A camera of up to 5 kg hangs below a drone on four rubber dampers. This plate rests on the dampers and carries the camera's yoke. Origin: the plate's centre.

1. Dampers at (±66, ±54), each with an M4 thread on top and an end 18 mm across.
2. Yoke: two feet, 28 mm wide along x, lie under the plate from y = 24 to 52 and from -24 to -52. M3 screws at (±8, ±39) and (0, ±29).
3. Four hexagonal spacers, 7 mm over flats, stand at (±66, ±30). Strips 18 mm wide are bolted to their lower ends, and on these a rubber ring 18 mm across lies round each spacer. The plate can move down by 10 mm, onto the rings, and up by 5.8 mm, until the damper screws' button heads, 2.2 mm high, meet the bolt heads above them. It must stay caught on the spacers if a damper tears.
4. Load: 23 N on each damper in flight, and 190 N in a hard landing, without lasting bend.
5. Outdoors; 150 a year.

The load comes in at two yoke feet and leaves at four corners, so the plate only needs a beam over each foot and a bar between them: an H. It is laser-cut from flat 3 mm sheet.

Each beam is 30 mm wide over the foot and tapers to 14 mm toward the dampers, as the bending falls off. In a hard landing 190 N acts 58 mm along x from the nearest yoke screw, whose 3.4 mm hole leaves 26.6 mm of the beam's width, which gives 190 × 58 / 39.9 mm³ = 276 MPa. Soft sheet such as 5052, at about 190 MPa, would stay bent. 7075-T6 yields near 500 MPa.

The beams end in lobes 18 mm wide that hold both the damper's screw hole and a 12 mm eye for the spacer. A spacer is 8.1 mm over its corners, so it has about 2 mm all round and doesn't touch in normal flight. The eyes are closed, and too small to pass over the rings and strips at the spacers' lower ends, so the camera can't fall away. The 20 mm bar keeps the two beams square.

CAD program (CadQuery, mm):

```python
"""Floating plate, its underside on z = 0. An H: a tapered beam over each foot of the yoke, ending in a damper's seat and an eye round the spacer."""

import cadquery as cq

M3_CLEAR, M4_CLEAR = 3.4, 4.5
ROUTED_R = 3  # inside corners on the beams' inner edges
GEAR_X = 66
MOUNT_T = 3
HANGER_W, HANGER_Y, DAMPER_Y = 18, 30, 54
HANGER_HOLES, DAMPERS = ([(x, y) for x in (-GEAR_X, GEAR_X) for y in (-across, across)] for across in (HANGER_Y, DAMPER_Y))
FLOAT_BAR_W, FLOAT_BEAM, FLOAT_TIP_W, FLOAT_EYE = 20, (24, 54), 14, 12
YOKE_STRIP = 28
CHEEK_FOOT_HOLES = [(-8, 39), (8, 39), (0, 29)]
YOKE_HOLES = [(side * x, side * y) for side in (1, -1) for x, y in CHEEK_FOOT_HOLES]

(inner, outer), bar, seat, tip = FLOAT_BEAM, FLOAT_BAR_W / 2, YOKE_STRIP / 2, FLOAT_TIP_W / 2
eye = (
    cq.Workplane("XY")
    .center(GEAR_X, (HANGER_Y + DAMPER_Y) / 2)
    .slot2D(DAMPER_Y - HANGER_Y + HANGER_W, HANGER_W, 90)
    .extrude(MOUNT_T)
)
plate = (
    cq.Workplane("XY")
    .polyline([(0, 0), (bar, 0), (bar, inner), (seat, inner), (GEAR_X, DAMPER_Y - tip), (GEAR_X, DAMPER_Y + tip), (seat, outer), (0, outer)])
    .close()
    .extrude(MOUNT_T)
    .union(eye)
)
for x, y in ((bar, inner), (GEAR_X - HANGER_W / 2, DAMPER_Y - tip)):
    plate = plate.edges("|Z").edges(cq.selectors.NearestToPointSelector((x, y, MOUNT_T / 2))).fillet(ROUTED_R)
plate = plate.mirror("YZ", union=True).mirror("XZ", union=True)
for holes, d in ((DAMPERS, M4_CLEAR), (HANGER_HOLES, FLOAT_EYE), (YOKE_HOLES, M3_CLEAR)):
    plate = plate.cut(cq.Workplane("XY").pushPoints(holes).circle(d / 2).extrude(MOUNT_T))

result = plate
```
